- Shelf for a drone's power distribution board.
- Datum: centre of the board; x across, y aft, z 0 at the shelf's top.
- Board: 150 × 76 mm, on six standoffs with M3 studs at (±71, ±33), (0, 33) and (10, -10). Nuts go on from below.
- Longerons: inner faces at x ±96.5, 3 mm thick, can be slotted.
- Fore and aft, a tube and a frame leave y -43 to 43 free.
- Two supply leads drop past the shelf's front corner on the +x side, near x 87, y -30.
- Load: allow 0.3 kg for board and leads, 11 N at 3.8 g.
- Yearly need: 100.

A light board on a short span needs little more than a flat plate with accurate holes: 3 mm plywood, laser-cut.

The shelf is 193 × 80 mm, 2 mm longer than the board at front and rear. Tabs 40 mm long and 3 mm deep on both sides enter the longerons, so it sits level and square without a jig.

Six 3.4 mm holes take the studs. Two large windows save weight and are placed around them: a 20 mm bridge between the windows carries the stud at (10, -10), and a 16 mm strip behind them carries the one at (0, 33).

The front corner is cut away from x 78 outwards and from y -20 forwards. The supply leads drop straight through that gap. The cut ends where the tab begins, so the tab keeps its full length.

CAD program (FreeCAD, mm):

```python
"""Power tray."""

import FreeCAD as App
import Part
from FreeCAD import Vector

PLY = 3
CLEAR = {2: 2.4, 2.2: 2.6, 2.5: 2.9, 2.9: 3.3, 3: 3.4, 4: 4.5, 5: 5.5, 6: 6.6}
LONGERON_X = 98
TAB = 40
BOARD = (150, 76, 1.6)
BOARD_HOLES = [(x, y) for x in (-71, 71) for y in (-33, 33)] + [(0, 33), (10, -10)]


def holes(places, d, z0, z1):
    return [Part.makeCylinder(d / 2, z1 - z0, Vector(x, y, z0)) for x, y in places]


def pocket(plan, z0, z1, radius=0):
    x0, x1, y0, y1 = plan
    block = Part.makeBox(x1 - x0, y1 - y0, z1 - z0, Vector(x0, y0, z0))
    if radius:
        upright = [e for e in block.Edges if e.BoundBox.ZLength > (z1 - z0) / 2]
        block = block.makeFillet(radius, upright)
    return block


def tray(depth):
    length = 2 * LONGERON_X - PLY
    tabbed = 2 * LONGERON_X + PLY
    plank = Part.makeBox(length, depth, PLY, Vector(-length / 2, -depth / 2, -PLY))
    tabs = Part.makeBox(tabbed, TAB, PLY, Vector(-tabbed / 2, -TAB / 2, -PLY))
    return plank.fuse(tabs).removeSplitter()


plank = tray(BOARD[1] + 4)
cuts = holes(BOARD_HOLES, CLEAR[3], -PLY, 0)
for plan in ((-62, 0, -26, 24), (20, 62, -26, 24)):
    cuts.append(pocket(plan, -PLY, 0, 6))
cuts.append(pocket((BOARD[0] / 2 + 3, LONGERON_X, -BOARD[1], -TAB / 2), -PLY, 0))  # gap for the two supply leads

result = plank.cut(cuts).removeSplitter()
Part.show(result)
```
